A pipetting robot's upright spine needs a firm foot on its base plate. Measure x and y from the arm's first upright axis and z from the plate's top. The spine's front face lies at y 25, from x -111 to -51, with 5.5 mm holes at x -97 and -63, z 28 and 72. The plate has 6.6 mm holes at x -100 and -50, and 5 mm dowel holes at x -85 and -65, all at y 12.5. A cover band ends on the plane x -37.5, with holes for M2.5 at y -8 and 6.5, z 78. A 12 mm rubber stop for the lift stands on the part at x -55, y 6.5, its top at z 93; the lift can press on it with 275 N. The guide rail begins at z 88. A push at the arm's tip bends the spine backward with 12 N m. The robot stands loose, so weight low down is welcome. 150 a year are needed.

The foot must join two square faces, stop the lift and hold the band's end, all in fixed places. A plain block does this: 73.5 x 37 x 87 mm of aluminium 6061-T6, milled square. I leave it solid. Pockets would cost milling time and remove weight exactly where the robot wants it.

Its height of 87 mm stays 1 mm under the rail and puts the 6 mm rubber stop at the right level. The right side runs out to x -37.5, so the band lies straight on it.

The spine's screws stand in two rows 44 mm apart. At 12 N m the upper row pulls with at most 12 / 0.044 = 273 N, or about 140 N a screw, which is little for M5 threads 13 mm deep. Two M6 threads, also 13 mm deep, draw the block onto the plate. Two reamed 5 mm holes, 20 mm apart, set its position and turn, so the screws only clamp.

The model, in CadQuery:

```python
"""Foot bracket."""

import cadquery as cq

PITCH = {2: 0.4, 2.5: 0.45, 3: 0.5, 4: 0.7, 5: 0.8, 6: 1}
FOOT_H, BASE_T = 2, 10
BASE_TOP = FOOT_H + BASE_T
SPINE_X = (-111, -51)
SPINE_Y = (25, 55)
BAND_X = -37.5
BRACKET_H, BRACKET_Y = 87, (-12, SPINE_Y[0])
BRACKET_SCREWS, BRACKET_DOWELS = [(-100, 12.5), (-50, 12.5)], [(-85, 12.5), (-65, 12.5)]
SPINE_SCREWS = [(x, z) for x in (-97, -63) for z in (28, 72)]
BAND_SCREW_Y = (-8, 6.5)
BAND_SCREW_Z = 90


def blind(seats, d, depth):
    """Threaded blind holes with their core holes, on a workplane that faces into the piece."""
    thread = seats.circle(d / 2).extrude(depth)
    core = seats.circle((d - PITCH[d]) / 2).extrude(depth + 2 * PITCH[d])
    return thread.union(core)


base = cq.Workplane("XY").pushPoints(BRACKET_SCREWS)
dowels = cq.Workplane("XY").pushPoints(BRACKET_DOWELS)
spine = cq.Workplane("XZ", origin=(0, BRACKET_Y[1], 0)).pushPoints(SPINE_SCREWS)
band = cq.Workplane("ZY", origin=(BAND_X, 0, 0)).pushPoints([(BAND_SCREW_Z - BASE_TOP, y) for y in BAND_SCREW_Y])

result = (
    cq.Workplane("XY", origin=(SPINE_X[0], BRACKET_Y[0], 0))
    .box(BAND_X - SPINE_X[0], BRACKET_Y[1] - BRACKET_Y[0], BRACKET_H, centered=False)
    .cut(blind(base, 6, 13))
    .cut(dowels.circle(5 / 2).extrude(10))
    .cut(blind(spine, 5, 13))
    .cut(blind(band, 2.5, 7))
)
```
